Two of these limbs walk a 110 g toy across a desk, turning full circles together at 30 rpm. Each comes round, meets the floor, lifts the body slightly and draws it forward.

Take the shaft axis as datum; it is 60 mm above the floor when the body rests. The limb bolts flat against a crank with two 5 mm round lobes, centred 3.6 mm either side of the axis, each taking a 2 mm screw. The same limb must fit the left and the right side.

Each turn should sweep at least 70 mm along the floor without slip, and lift the shaft by no more than 5 mm. With the limb pointing up, the toy may be 140 mm high. A child can hold one limb against the full 0.19 N m, or push it sideways with 5 N at the end. Yearly need: 40,000.

A straight stick that lifts 4.5 mm sweeps only 47 mm, so the limb needs a curved sole to roll on. I give it a reach of 64.5 mm and a sole radius of 43 mm. It lands 38° ahead of plumb, leaves 38° behind, and sweeps 83 mm. The sole's arc runs 43° to each side, so the rounded 4 mm tips never take the landing. Pointing up, it makes the toy 124.5 mm high.

The outline is symmetric, like an anchor, and fits either side. I cut it by laser from 2 mm plywood with the face grain along the shank.

The shank is 16 mm wide. Held at full torque, each screw takes 0.19 N m / 7.2 mm = 26 N, about 7 MPa on the wood. Sideways is the weak direction: 5 N over the 61 mm to the lower screw hole gives 33 MPa. The screw holes are 2.2 mm and lie on the shank's centre line.

CAD program (build123d, mm):

```python
"""Arm."""

from math import acos, degrees, sqrt
from build123d import *

SCREW_CLEAR = 2.2
PLY = 2
ARM_W, ARM_TOP, ARM_R = 16, 9.5, 2
REACH, SOLE_R = 64.5, 43
TIP_Y, TIP_R, INSTEP_Z = 26.5, 4, -52
LOBE_Y = 3.6


def corners(sketch, *points):
    """The sketch's corners that lie at these points."""
    return [sketch.vertices().sort_by_distance((*point, 0))[0] for point in points]


sole_centre = Vector(0, SOLE_R - REACH)
outward = Vector(TIP_Y, -sqrt((SOLE_R - TIP_R) ** 2 - TIP_Y ** 2)).normalized()
tip_centre, sole_end = sole_centre + outward * (SOLE_R - TIP_R), sole_centre + outward * SOLE_R
instep = Vector(ARM_W / 2, INSTEP_Z)
to_instep = instep - tip_centre
tip_top = tip_centre + to_instep.normalized().rotate(Axis.Z, -degrees(acos(TIP_R / to_instep.length))) * TIP_R
with BuildPart() as arm:
    with BuildSketch() as outline:
        with BuildLine():
            sole = RadiusArc((0, -REACH), sole_end, -SOLE_R)
            TangentArc(sole_end, tip_top, tangent=sole % 1)
            Polyline(tip_top, instep, (ARM_W / 2, ARM_TOP), (0, ARM_TOP))
            mirror(about=Plane.YZ)
        make_face()
        fillet(corners(outline, *[(side * ARM_W / 2, z) for side in (1, -1) for z in (ARM_TOP, INSTEP_Z)]), ARM_R)
    extrude(amount=PLY)
    with GridLocations(0, 2 * LOBE_Y, 1, 2):
        Hole(SCREW_CLEAR / 2)

result = arm.part
```
